A bench gantry stands on two slim legs, and sideways it would fold like a parallelogram. Design the piece that ties the legs together at the rear.

Heights count from the bench.
- Legs: 25 mm wide, 748 mm between centres, rear faces in one plane.
- Each leg has two M6 threads in its rear wall, 8 mm deep, on its centre line at 558 and 608 mm.
- Cabinets between the legs reach up to 506 mm. A bracket sits on the left leg's rear from 628 mm upward.
- Do not stand out past the legs' outer faces.

Load: a hand pushes the beam sideways with 100 N. The feet act as hinges, so each leg brings about 29 N m to your piece. Indoors, 150 a year.

A plain flat bar is enough: 6061-T6, 80 by 8 mm, sawn to 773 mm so that it ends flush with both legs. It lies between 543 and 623 mm, clear of the cabinets by 37 mm and of the bracket by 5 mm.

The height serves the joints more than the bar. It leaves 15 mm of metal beyond each screw axis. In the bar itself 29 N m gives only 29,000 / 8,533 = 3.4 MPa.

Each pair of screws, 50 mm apart, takes the moment as 0.58 kN a screw. Tightened to 6 kN, an M6 holds about 0.9 kN by friction at 0.15, so the joint does not slip in its 6.6 mm holes. Those four holes are drilled in a jig, because their pitch sets the legs' spacing.

CAD program (CadQuery, mm):

```python
"""Brace, drawn flat. The origin is the middle of the face that bears on the legs, 583 mm above the bench; x runs along the bar, y across its height, z to the rear."""

import cadquery as cq

CLEARANCE = {2.5: 2.9, 3: 3.4, 4: 4.5, 5: 5.5, 6: 6.6, 8: 9}
POST_W = 25
LEG_X = (30.5, 778.5)
BRACE_H = 80
BRACE_T = 8
BRACE_PITCH = 50

BRACE_L = LEG_X[1] - LEG_X[0] + POST_W

brace = (
    cq.Workplane("XY")
    .rect(BRACE_L, BRACE_H)
    .extrude(BRACE_T)
    .faces(">Z")
    .workplane(origin=(0, 0, BRACE_T))
    .rarray(LEG_X[1] - LEG_X[0], BRACE_PITCH, 2, 2)
    .hole(CLEARANCE[6])
)

result = brace
```
